Each of a furnace's three heating zones is switched by a solid state relay that gives off 14 W. This part cools one relay and carries it on an upright steel plate inside the cabinet. Fans above draw the cabinet's air upward past it.

The relay's base is 45 mm wide, 60 mm high and 3 mm thick. Two M4 × 10 screws hold it, 47.6 mm apart on its vertical centreline. The steel plate offers four M4 threads, 88 mm apart across and 70 mm up, centred behind the relay. Everything is screwed from the relay's side, and the relay goes on last.

Neighbouring wires and ducts leave a space 105 mm wide and 146 mm high round that centre. The cabinet's rear panel is 143 mm from the plate. We use 120 a year.

Heat has to pass from a small base into rising air, so the fins run vertically. That makes the section constant along its length: it is an extruded 6063 profile, sawn to 100 mm, drilled and tapped.

A 50 × 6 mm seat takes the relay's full width. Behind it a 10 mm web leads the heat to four fins, 74 mm wide and 2 mm thick, with 6 mm of air between them. The exposed surface is about 0.08 m², so it gives off 14 / 0.08 = 175 W/m².

The relay's screws reach 7 mm deep, more than the seat's thickness. Their M4 threads therefore run on into the web, 11 mm deep, with 3 mm of metal on each side.

The 4 mm foot is 100 mm wide. Its screws stand 44 mm from the middle and the fins end at 37 mm, so a driver reaches them past the fins.

The model, in CadQuery:

```python
"""Heat sink, drawn lying on its foot: z = 0 is the steel plate's face, and +Y points up in the cabinet."""

import cadquery as cq

CLEAR = {3: 3.4, 4: 4.5, 5: 5.5, 6: 6.6, 8: 9}
PITCH = {3: 0.5, 4: 0.7, 5: 0.8, 6: 1, 8: 1.25}
SINK_W, SINK_L, SINK_H, SINK_FOOT, SINK_HOLES = 100, 100, 50, 4, (88, 70)
SINK_WEB, SINK_SEAT, SINK_FINS, SINK_FIN, SINK_FIN_PITCH = 10, (50, 6), 4, (74, 2), 8
SINK_THREAD, SINK_DRILLED = 11, 14
RELAY_HOLES = 47.6

foot = cq.Workplane("XY").box(SINK_W, SINK_L, SINK_FOOT, centered=(True, True, False))
web = cq.Workplane("XY").box(SINK_WEB, SINK_L, SINK_H, centered=(True, True, False))
seat = (
    cq.Workplane("XY", origin=(0, 0, SINK_H - SINK_SEAT[1]))
    .box(SINK_SEAT[0], SINK_L, SINK_SEAT[1], centered=(True, True, False))
)
fins = (
    cq.Workplane("XZ", origin=(0, 0, (SINK_FOOT + SINK_H - SINK_SEAT[1]) / 2))
    .rarray(1, SINK_FIN_PITCH, 1, SINK_FINS)
    .rect(*SINK_FIN)
    .extrude(SINK_L / 2, both=True)
)
sink = foot.union(web).union(seat).union(fins)

sink = (
    sink.copyWorkplane(cq.Workplane("XY", origin=(0, 0, SINK_FOOT)))
    .rarray(*SINK_HOLES, 2, 2)
    .hole(CLEAR[4])
)
top = cq.Workplane("XY", origin=(0, 0, SINK_H))
sink = sink.copyWorkplane(top).rarray(1, RELAY_HOLES, 1, 2).hole(4, SINK_THREAD)  # M4
sink = sink.copyWorkplane(top).rarray(1, RELAY_HOLES, 1, 2).hole(4 - PITCH[4], SINK_DRILLED)

result = sink
```
